- Floor for the battery and payload inside a foam fuselage; its edges sit in the foam.
- Datum: centreline, at the rear face of the foam stop ahead of the pack.
- Pack: 43 mm wide, 79 mm long, 290 g. It starts at the stop and must be able to slide 80 mm aft to set the balance.
- Strap: 20 mm wide, 1 mm thick, passing round the pack and under the floor.
- Payload: 300 g, about 135 mm aft.
- A power connector, 8.2 mm wide, stands 28 mm left of centre, 126 mm aft.
- Half width of the fuselage's outer skin at this height: about 22 mm at 5 mm aft, 30 mm at 45 mm, 35 mm at 80 mm, 38 mm at 155 mm.
- A wall closes the bay 161 mm aft.
- Foam carries the floor up to 12.5 mm aft, on two ribs 6 mm wide at 39.5 and 75.5 mm, and from 107.5 mm on. The strap can pass under the floor between these, and through a groove from 114.5 to 138.5 mm.
- An air inlet is sunk into each side of the fuselage from about 130 mm aft. At this height its floor slopes inward, and is 30.5 mm from the centre at 154.5 mm aft.
- Load: 29 N at 5 g.
- 6,000 a year.

Foam alone would let the strap cut through, so the floor is a stiff sheet. I take 2 mm plywood and cut it by laser, since a flat part like this doesn't justify a mould.

The tray is 148 mm long. Its half width grows from 17.5 mm at the front to 32 mm at the rear, so at least 4 mm of foam stays between its edge and the outer skin, except beside the air inlets. There the foam thins out over the last 15 mm, and each rear corner stands bare in the inlet by up to 1.5 mm. That hardly narrows the inlet, but the bare edge needs a coat of varnish against damp. The wide rear end also gives the connector a place beside the pack.

Three pairs of strap slots, 2.4 × 22 mm, lie 22 mm either side of the centre, close against the pack. The front pair is 56.5 mm aft of the stop, and the rear pair is 70 mm further back. The pack therefore covers one pair at either end of its slide, and the rear pair can hold the payload. Between about 47 and 57 mm of slide, though, neither of these lies wholly under the pack, and up to 5.5 mm of the strap's width would hang off its end. The middle pair, 91.5 mm aft of the stop, closes that gap: the pack covers the whole width of its strap from 22.5 mm of slide to the end. This strap passes under the floor between the second rib and the foam behind it.

Four openings with 4 mm corners lie along the middle. They take out about 22 cm², which saves nearly 3 g.

The model, in FreeCAD:

```python
"""Battery tray. x runs to the left and y aft, with the brief's datum at y = 95.5; the underside is at z = 0."""

import FreeCAD as App
import Part
from FreeCAD import Vector

PLY = 2
BATTERY_TRAY = [(102, 17.5), (140, 26), (175, 31), (250, 32)]
BATTERY_TRAY_HOLES = [(120, 18, 20), (153, 18, 26), (189, 24, 26), (226, 24, 32)]  # y, width, length
CELL_D = 21.5
STRAP, STRAP_Y = (20, 1), (152, 187, 222)  # the middle slots are for a pack midway in its slide, the rear ones for a pack that is slid aft, a long pack or the payload


def both_sides(points):
    """A whole outline from its half at +x."""
    return points + [(-x, y) for x, y in points[::-1]]


STRAP_X = CELL_D + STRAP[1] / 2


def rounded_cutter(x, y, width, length, radius):
    """A block with rounded corners, centred on (x, y), that reaches 1 mm past both faces of the ply."""
    block = Part.makeBox(width, length, PLY + 2, Vector(x - width / 2, y - length / 2, -1))
    upright = [e for e in block.Edges if abs(e.CenterOfMass.z - PLY / 2) < 1e-6]
    return block.makeFillet(radius, upright)


def make_battery_tray():
    points = [Vector(x, y, 0) for x, y in both_sides([(x, y) for y, x in BATTERY_TRAY])]
    tray = Part.Face(Part.makePolygon(points + points[:1])).extrude(Vector(0, 0, PLY))
    cutters = [rounded_cutter(side * STRAP_X, y, 2.4, STRAP[0] + 2, 1) for side in (1, -1) for y in STRAP_Y]
    for y, width, length in BATTERY_TRAY_HOLES:
        cutters.append(rounded_cutter(0, y, width, length, 4))
    return tray.cut(cutters)


result = make_battery_tray()
Part.show(result)
```
